A drone's rotor blades fold down after every flight. Each blade sits in a glass-filled nylon grip that swings on a hardened steel pin, and needs a bearing that survives rental use.
- Pin: 1.5 diameter, fixed in a fork with 8.2 between its cheeks.
- Grip: 8 wide, with two eyes each 2 wide and 4 apart, both bored 2.5.
- A coil spring of 3.0 inside diameter lies between the eyes, round the same axis, and must not rub on the pin.
- Pull at full rotor speed: 105 N, square to the pin.
- Swing: up to 96° in all, mostly at starting and stopping.
- Rain and grit; grease is allowed.
- Four per drone, so 8,000 a year.

The bearing sees high pressure and slow, short swings, which suits greased bronze on steel. Nylon filled with glass would wear the pin and its own hole. Over the 4 mm of length inside the eyes, 105 N on a 1.5 pin is 17.5 MPa, which phosphor bronze carries.

I make it one tube, 8 long, through both eyes. Two short bushes could sit out of line, and the spring would touch the pin between them. At 2.52 outside, the tube leaves the 3.0 coil 0.24 all round.

The outside is 0.02 over the 2.5 holes, so it presses in and stays with the grip. One end tapers by 0.15 per side over 0.3 to start it straight. The bore is 1.55, which leaves the pin up to 0.05 for grease once the bush is pressed in. The wall is just under 0.5. All of it is turned from bar in one chucking and parted off.

The part in build123d (millimetres):

```python
"""Fold bush."""

from build123d import *

LEAD = 0.3
PRESS = 0.02
PIN_D = 1.5
GRIP_W = 8
FOLD_BUSH = 2.5


def turned(points):
    """A solid of revolution about z from (radius, height) corners."""
    with BuildPart() as part:
        with BuildSketch(Plane.XZ):
            Polygon(*points, align=None)
        revolve(axis=Axis.Z)
    return part.part


# Pressed through both eyes of a grip and through the spring between them; it runs greased on the pin
bore, out = (PIN_D + 0.05) / 2, (FOLD_BUSH + PRESS) / 2

result = turned([(bore, 0), (out, 0), (out, GRIP_W - LEAD), (out - 0.15, GRIP_W), (bore, GRIP_W)])
```
